Behind a case wall of 1.5 mm steel sheet, this piece holds the pin on which a hood turns. The pin comes through a 9 mm hole. Measured inward from the sheet's inner face, its M8 thread starts at 1.8 mm and ends at 9.5 mm. The hood's friction springs pull on the pin with 1,110 N, and its weight and gas spring tilt it with about 1.5 N m. As the hood turns, its outer friction lining rubs on a washer keyed to the pin and twists the pin with about 3.5 N m, one way on opening and the other on closing. A 14 mm shoulder on the pin bears on the sheet's outer face, and the M8 thread has a dry nylon patch against loosening. A folded edge of the case runs 27 mm above the pin's axis, and salt buffer may splash the place. Each instrument has two, which makes 300 a year.

Thin sheet is the weak neighbour here, so the nut must spread the tilting load. I make it a 32 mm disc with a seat 30.4 mm across. The 1.5 N m then presses with about 49 N at the rim; a standard M8 nut, 13 mm wide, would press with 115 N close to the hole.

It is 8 mm thick, which engages 6.2 mm of the pin's thread and leaves 1.5 mm of the pin showing. Two 3.2 mm holes, 20 mm apart, take a pin spanner from inside, so the round seat needs no flats. The nut is tightened to 8 N m above the patch's own drag, which clamps the sheet against the pin's shoulder with about 4.8 kN at a friction of 0.15. With the springs' pull taken off, shoulder and thread still resist about 5 N m, so the hood's 3.5 N m does not unscrew the pin. The piece is turned from 303 stainless steel, which stands occasional splashes with no plating on the thread, and the 0.8 mm chamfers keep its rim from biting into the sheet.

The model, in FreeCAD:

```python
"""Pivot nut."""

import FreeCAD as App
import Part
from FreeCAD import Vector

AZ = Vector(0, 0, 1)


def around(centre, width):
    return (centre - width / 2, centre + width / 2)


PIVOT_THREAD = (8, 11)
PIVOT_NUT = (32, 8)
SPANNER_HOLES = (3.2, 20)


def spun(profile):
    """Revolves (diameter, z) corners about z."""
    points = [Vector(d / 2, 0, z) for d, z in profile]
    section = Part.Face(Part.makePolygon(points + points[:1]))
    return section.revolve(Vector(0, 0, 0), AZ, 360)


def eased(d, z0, z1, edge):
    """The corners of a round length with a lead-in at both ends."""
    return [(d - 2 * edge, z0), (d, z0 + edge), (d, z1 - edge), (d - 2 * edge, z1)]


def spanner_holes(t):
    return [
        Part.makeCylinder(SPANNER_HOLES[0] / 2, t, Vector(x, 0, 0), AZ)
        for x in around(0, SPANNER_HOLES[1])
    ]


(d, t), thread = PIVOT_NUT, PIVOT_THREAD[0]
part = spun([(thread, 0), *eased(d, 0, t, 0.8), (thread, t)])
part = part.cut(spanner_holes(t))

result = part
Part.show(result)
```
